Design the piece that closes the rear of a servo motor, holds the floating bearing and carries the encoder with its cover. The frame's rear face is the datum; the frame has a 159 mm bore, 8 mm deep and slightly oval, and a 3 mm dowel at x -22, y -81.5. Its outline is a cross of two arms, each 178 by 108 mm, round a 169 mm circle; the corners stay free so that a wrench reaches the motor's mounting bolts. The bearing, 62 mm across and 16 wide, ends 0.5 mm in front of the datum, with a 2.5 mm wave washer and a 0.5 mm shim behind it; it brings 1,420 N radially and must not creep. Four M8 tie bolts, on a 180 mm circle at 60° and every 90°, end 15.5 mm behind the datum. The encoder's two M3 screws seat 18 mm behind it, 33.5 mm above and below the axis. The cover's 84 mm bore starts at 22.5 mm, with M4 screws on a 95 mm circle at 56°, 124°, 236° and 304°. An 18 mm shaft tail passes through. Phase leads run at the top inside. Coolant is sprayed on it; yearly need 20,000.

One A380 die-casting joins all these seats, with a plate 5 to 5.5 mm thick between them; behind the bearing it thins to 2.5 to 3 mm, where it carries only the wave washer's push. The spigot and the bearing seat are turned in one chucking, which keeps the bearing in line with the frame. The spigot has 0.1 mm of play on diameter because the frame's bore isn't round.

The bearing's hub has a 4.5 mm wall and six ribs to the spigot. The ribs leave the top free for the leads. A groove in the seat takes a 2 mm O-ring, which grips the floating outer ring so that it can slide but not creep.

Each tie bolt gets a boss 18 mm across and 13 mm high, tapped right through. The bolt then engages 15.5 mm, almost twice its diameter, which suits a thread in cast aluminium.

Behind the plate a round neck surrounds the front of the encoder and ends in a spigot with its own O-ring groove for the cover. Ears beside it carry the M4 threads, and two posts inside carry the encoder's screws.

The model, in FreeCAD:

```python
"""Rear bracket.

Z is the motor's axis and points to the shaft end; seen from there, X points right and Y up.
z = 0 is the motor's mounting face; the datum, the frame's rear face, lies at z = -113.5.
"""

import FreeCAD as App
import Part
from FreeCAD import Vector
from math import cos, radians, sin, tan

flange_t = 18
tie_r = 90
tie_angle = 60
tie_boss_d, tie_boss_h = 18, 13
stock, lead_in = 0.6, 0.5
play = 0.02
bracket_play = 0.05
wall = 5
groove_w = 2.8
groove_depth = 1.6
groove_land = 1.8
dowel_d = 3
dowel_at = (-22, -81.5)
frame_w, frame_length, arm_w, notch_r = 178, 95.5, 108, 84.5
frame_top = frame_w / 2
frame_rear = -flange_t - frame_length
spigot_r = 79.5
spigot_length = 7.5
plate_t = 5.5
plate_rear = frame_rear - plate_t
neck_r, neck_rear = 43, -136
neck_bore_r, neck_spigot_r, neck_spigot_length = 38, 42, 6.5
rear_od = 62
rear_w = 16
rear_z = -97
wave_room, shim_t = 2.5, 0.5  # the wave washer bears on a hard shim
rear_floor = rear_z - rear_w - wave_room - shim_t
creep_ring_z = -100  # an O-ring in the seat keeps the floating outer ring from creeping
tail_d = 18
cover_screw_r, cover_screw_angles, ear_r = 47.5, (56, 124, 236, 304), 5
tether_z = -131.5
tether_outer_r = 33.5


def polar(r, angle):
    return r * cos(radians(angle)), r * sin(radians(angle))


def lean(depth, degrees=2):
    """How far a drafted wall leans over its depth."""
    return abs(depth) * tan(radians(degrees))


tie_places = [polar(tie_r, tie_angle + 90 * k) for k in range(4)]
cover_places = [polar(cover_screw_r, a) for a in cover_screw_angles]
tether_outer_places = [(0, tether_outer_r), (0, -tether_outer_r)]


def rounded_wire(corners):
    """A closed wire around corners (point, fillet); a fillet of 0 leaves the corner sharp."""
    places = []
    for i, (point, radius) in enumerate(corners):
        if not radius:
            places.append((point,))
            continue
        a = (corners[i - 1][0] - point).normalize()
        b = (corners[(i + 1) % len(corners)][0] - point).normalize()
        half = a.getAngle(b) / 2
        middle = (a + b).normalize()
        places.append((point + a * (radius / tan(half)),
                       point + middle * (radius / sin(half) - radius),
                       point + b * (radius / tan(half))))
    edges = []
    for i, place in enumerate(places):
        edges.append(Part.LineSegment(places[i - 1][-1], place[0]).toShape())
        if len(place) == 3:
            edges.append(Part.Arc(*place).toShape())
    return Part.Wire(edges)


def section(points):
    """A half section through the axis, from corners (r, z) or (r, z, fillet)."""
    return Part.Face(rounded_wire([(Vector(p[0], 0, p[1]), p[2] if len(p) == 3 else 0) for p in points]))


def revolved(half):
    return half.revolve(Vector(0, 0, 0), Vector(0, 0, 1), 360)


def turned_off(contour, side):
    """What the lathe takes off a contour, on its front (+1) or rear (-1) side."""
    air = side * max(side * z for _, z in contour) + side * 2
    return section([*contour, (contour[-1][0], air), (contour[0][0], air)])


def band(r0, r1, z0, z1):
    return section([(r0, z0), (r1, z0), (r1, z1), (r0, z1)])


def spigot(r, gap, length, face, side, reach):
    """A spigot's contour: end face, lead-in, seat, and the shoulder out to reach."""
    end = face + side * length
    return [(r - wall - 1, end), (r - 0.6, end), (r - gap, end - side), (r - gap, face), (reach, face)]


def ring_groove(r, face, side):
    """Root radius and flanks of the O-ring groove in a spigot."""
    return r - groove_depth, face + side * groove_land, face + side * (groove_land + groove_w)


def groove_section(groove):
    return band(groove[0], groove[0] + groove_depth + 1, *groove[1:])


pitches = {2: 0.4, 2.5: 0.45, 3: 0.5, 4: 0.7, 8: 1.25}
tap_drills = {2: 1.6, 2.5: 2.05, 3: 2.5, 4: 3.3, 8: 6.8}


def drill_depth(size, tapped):
    """Depth of the tap drill's full diameter."""
    return tapped + 1.6 * pitches[size]


def drill_point(d):
    return d / 2 / tan(radians(70))


def tapped_hole(size, depth):
    """A blind tapped hole from z = 0 downward."""
    r, drilled = tap_drills[size] / 2, drill_depth(size, depth)
    return revolved(section([(0, 0), (size / 2, 0), (size / 2, -depth), (r, -depth), (r, -drilled), (0, -drilled - drill_point(2 * r))]))


def drafted_pins(z, places, d, amount, degrees):
    """Round pins that start at z and narrow over the amount."""
    return [Part.makeCone(d / 2, d / 2 - lean(amount, degrees), abs(amount), Vector(x, y, z), Vector(0, 0, amount))
            for x, y in places]


def rectangle(w, h, radius, z):
    x, y = w / 2, h / 2
    return rounded_wire([(Vector(-x, -y, z), radius), (Vector(x, -y, z), radius),
                         (Vector(x, y, z), radius), (Vector(-x, y, z), radius)])


def drafted_rectangle(w, h, radius, z, amount, degrees):
    """A block about the axis that starts at z and narrows over the amount."""
    inset = lean(amount, degrees)
    end = rectangle(w - 2 * inset, h - 2 * inset, max(radius - inset, 0), z + amount)
    return Part.makeLoft([rectangle(w, h, radius, z), end], True, True)


def slot(length, r, z):
    """A slot along X, its length taken between the arcs' centres."""
    x = length / 2
    return Part.Wire([
        Part.LineSegment(Vector(-x, -r, z), Vector(x, -r, z)).toShape(),
        Part.Arc(Vector(x, -r, z), Vector(x + r, 0, z), Vector(x, r, z)).toShape(),
        Part.LineSegment(Vector(x, r, z), Vector(-x, r, z)).toShape(),
        Part.Arc(Vector(-x, r, z), Vector(-x - r, 0, z), Vector(-x, -r, z)).toShape()])


def drafted_slot(length, r, z, amount, degrees):
    end = slot(length, r - lean(amount, degrees), z + amount)
    return Part.makeLoft([slot(length, r, z), end], True, True)


def around(shape, r, angle):
    """The shape moved out along X by r, then turned about the axis."""
    return shape.translated(Vector(r, 0, 0)).rotated(Vector(0, 0, 0), Vector(0, 0, 1), angle)


def body(z, amount, degrees):
    """A cross whose corners are stepped in, to reach the mounting bolts."""
    across = drafted_rectangle(frame_w, arm_w, 1, z, amount, degrees)
    upright = drafted_rectangle(arm_w, frame_w, 1, z, amount, degrees)
    middle = drafted_pins(z, [(0, 0)], 2 * notch_r, amount, degrees)[0]
    return across.fuse(upright).fuse(middle).removeSplitter()


rear_r, rear_hub_z, bracket_reach = rear_od / 2, rear_z + 1, 105
tail_hole_d = tail_d + 1
bracket_front = spigot(spigot_r, bracket_play, spigot_length, frame_rear, 1, bracket_reach)
bracket_groove = ring_groove(spigot_r, frame_rear, 1)
bracket_bore = [(rear_r + 1, rear_hub_z), (rear_r, rear_hub_z - 1), (rear_r, rear_floor), (rear_r - 8, rear_floor)]
creep_groove = (rear_r + groove_depth, creep_ring_z, creep_ring_z - groove_w)
neck_end = spigot(neck_spigot_r, play, neck_spigot_length, neck_rear, -1, cover_screw_r + ear_r + 1)
neck_groove = ring_groove(neck_spigot_r, neck_rear, -1)
neck_bore = [(neck_bore_r + lead_in, neck_rear - neck_spigot_length), (neck_bore_r, neck_rear - neck_spigot_length + lead_in), (neck_bore_r, tether_z), (tether_outer_r - 6, tether_z)]
cover_tap, tether_tap = 11.5, 7


def bracket_casting():
    front, top, web, end = frame_rear + stock, frame_rear + spigot_length + stock, plate_rear + wall, neck_rear - neck_spigot_length - stock
    casting = body(front, plate_rear - front, 2)
    casting = casting.cut(Part.makeCylinder(spigot_r, front - plate_rear, Vector(0, 0, plate_rear)))
    casting = casting.fuse(revolved(section([
        (tail_hole_d / 2 - 0.7, plate_rear), (tail_hole_d / 2 - 0.4, rear_floor - 0.5), (rear_r - 7.5, rear_floor - 0.5), (rear_r - 7, rear_floor + stock),
        (rear_r - 1.1, rear_floor + stock, 1), (rear_r - 0.3, rear_hub_z), (rear_r + 4.5, rear_hub_z, 1), (rear_r + 4.5 + lean(rear_hub_z - web), web, 2),
        (spigot_r - 4.5, web, 1.5), (spigot_r - 4, top), (spigot_r + 0.4, top), (spigot_r + 0.7, front), (spigot_r + 0.7, plate_rear),
        (neck_r + lean(neck_rear - plate_rear, 1.5), plate_rear, 1.5), (neck_r, neck_rear - stock), (neck_spigot_r + 0.7, neck_rear - stock),
        (neck_spigot_r + 0.4, end), (neck_bore_r - 0.3, end), (neck_bore_r - 0.3 - lean(end - plate_rear), plate_rear, 1.5)]))).removeSplitter()
    # Ribs inside, clear of the leads at the top
    rib = drafted_rectangle(spigot_r - rear_r - 4, 4, 0, web - 0.5, 6, 4)
    casting = casting.fuse([around(rib, (rear_r + spigot_r) / 2, 145 + 50 * k) for k in range(6)]).removeSplitter()
    # The tie bolts' bosses, each on a low pad
    pad = drafted_rectangle(21, 23, 1.5, plate_rear, -1.2, 15)
    pad = pad.translated(Vector(arm_w / 2 - 0.5 - 21 / 2, frame_top - 0.5 - 23 / 2, 0))
    casting = casting.fuse([around(pad, 0, 90 * k) for k in range(4)]).removeSplitter()
    bosses = []
    for boss in drafted_pins(plate_rear, tie_places, tie_boss_d, -tie_boss_h, 2):
        rim = [e for e in boss.Edges if abs(e.CenterOfMass.z - plate_rear + tie_boss_h) < 0.01]
        bosses.append(boss.makeFillet(1.5, rim))
    casting = casting.fuse(bosses).removeSplitter()
    casting = casting.cut(drafted_pins(front, tie_places, 6, plate_rear - tie_boss_h - front, 2.2))
    # Ears for the cover's screws, and the encoder's two mounts
    ear = drafted_slot(4, ear_r - 0.5, plate_rear, neck_rear - stock - plate_rear, 1.5)
    casting = casting.fuse([around(ear, cover_screw_r - 2, angle) for angle in cover_screw_angles]).removeSplitter()
    casting = casting.cut(drafted_pins(neck_rear - stock, cover_places, 3.1, 9, 2))
    mount = drafted_slot(12 - 7.4, 7.4 / 2, plate_rear, tether_z - stock - plate_rear, 3)
    return casting.fuse([around(mount, tether_outer_r + 2, angle) for angle in (90, 270)]).removeSplitter()


bracket = bracket_casting()
for cut in (turned_off(bracket_front, 1), turned_off(bracket_bore, 1), groove_section(bracket_groove), band(rear_r - 1, *creep_groove),
            turned_off(neck_end, -1), turned_off(neck_bore, -1), groove_section(neck_groove)):
    bracket = bracket.cut(revolved(cut))
bracket = bracket.cut(Part.makeCylinder(tail_hole_d / 2, plate_t, Vector(0, 0, plate_rear)))
for x, y in tie_places:
    bracket = bracket.cut(Part.makeCylinder(4, plate_t + tie_boss_h, Vector(x, y, plate_rear - tie_boss_h)))  # tapped through
bracket = bracket.cut(Part.makeCylinder(dowel_d / 2, plate_t, Vector(*dowel_at, plate_rear)))
for places, z, size, depth in ((cover_places, neck_rear, 4, cover_tap), (tether_outer_places, tether_z, 3, tether_tap)):
    for x, y in places:
        upward = App.Placement(Vector(x, y, z), App.Rotation(Vector(1, 0, 0), 180))
        bracket = bracket.cut(tapped_hole(size, depth).transformed(upward.toMatrix()))

result = bracket.removeSplitter()
Part.show(result)
```
